- Carries cables and hoses along the walls and posts of a machine, upright or level. 96 a year.
- Each covers a run of about 600 mm; some stand end to end.
- Three bundles lie side by side, their centres at -36, 0 and +36 mm from the middle line, each up to 30 mm thick.
- Ties must be able to hold each bundle at least every 150 mm, and a tie's tail has to pass behind.
- Bundles also leave sideways or through the part at any support.
- It is fixed for good to flat faces: some on a 304 vacuum chamber, some on structural steel posts.
- Load: the bundles' own weight, a few kilograms, and a fitter's pull.

Common cable tray is galvanised, and zinc has no place in a weld on a stainless chamber. I cut these from 2 mm 304, which can be welded to the chamber and to the posts. The ladder is 604 mm long and 120 mm wide. Both long edges are folded back 12 mm, so the face stands off the wall and leaves 10 mm for the ties. Five rungs, 20 mm wide, follow every 130 mm, with open windows between them for cables that branch off. Each rung has eight 8 mm holes at 12 mm pitch, from -42 to +42 mm. Every bundle centre falls midway between two holes, so a tie pulls it down straight. All holes and windows come from the same laser cut, and two bends finish the part.

The model, in CadQuery:

```python
"""Narrow ladder."""

import cadquery as cq

SHEET = 2

LENGTH = 604
WIDE = 120
FLANGE = 12
FIRST = 49
RUNGS = 5
RUNG = 20
RUNG_PITCH = 130
LADDER_RAIL = 14
TIE_HOLE = 8
TIE_PITCH = 12

half = WIDE / 2
rungs = [FIRST + RUNG_PITCH * k for k in range(RUNGS)]
ties = (WIDE - LADDER_RAIL) // TIE_PITCH // 2 * 2

# Bent sheet, open below and at both ends
inside = (
    cq.Workplane("XY", origin=(0, 0, -FLANGE))
    .box(LENGTH, WIDE - 2 * SHEET, FLANGE - SHEET, centered=(False, True, False))
    .edges("|X and >Z")
    .fillet(SHEET)
)
ladder = (
    cq.Workplane("XY", origin=(0, 0, -FLANGE))
    .box(LENGTH, WIDE, FLANGE, centered=(False, True, False))
    .edges("|X and >Z")
    .fillet(2 * SHEET)
    .cut(inside)
)

# Openings between the rungs, running out past both ends
for a, b in zip([-RUNG_PITCH, *rungs], [*rungs, LENGTH + RUNG_PITCH]):
    opening = (
        cq.Workplane("XY", origin=(a + RUNG / 2, 0, -SHEET))
        .box(b - a - RUNG, 2 * (half - LADDER_RAIL), SHEET, centered=(False, True, False))
        .edges("|Z")
        .fillet(5)
    )
    ladder = ladder.cut(opening)

# Tie holes along each rung
tie_holes = (
    cq.Workplane("XY", origin=((rungs[0] + rungs[-1]) / 2, 0, 0))
    .rarray(RUNG_PITCH, TIE_PITCH, RUNGS, ties)
    .circle(TIE_HOLE / 2)
    .extrude(-SHEET)
)

result = ladder.cut(tie_holes)
```
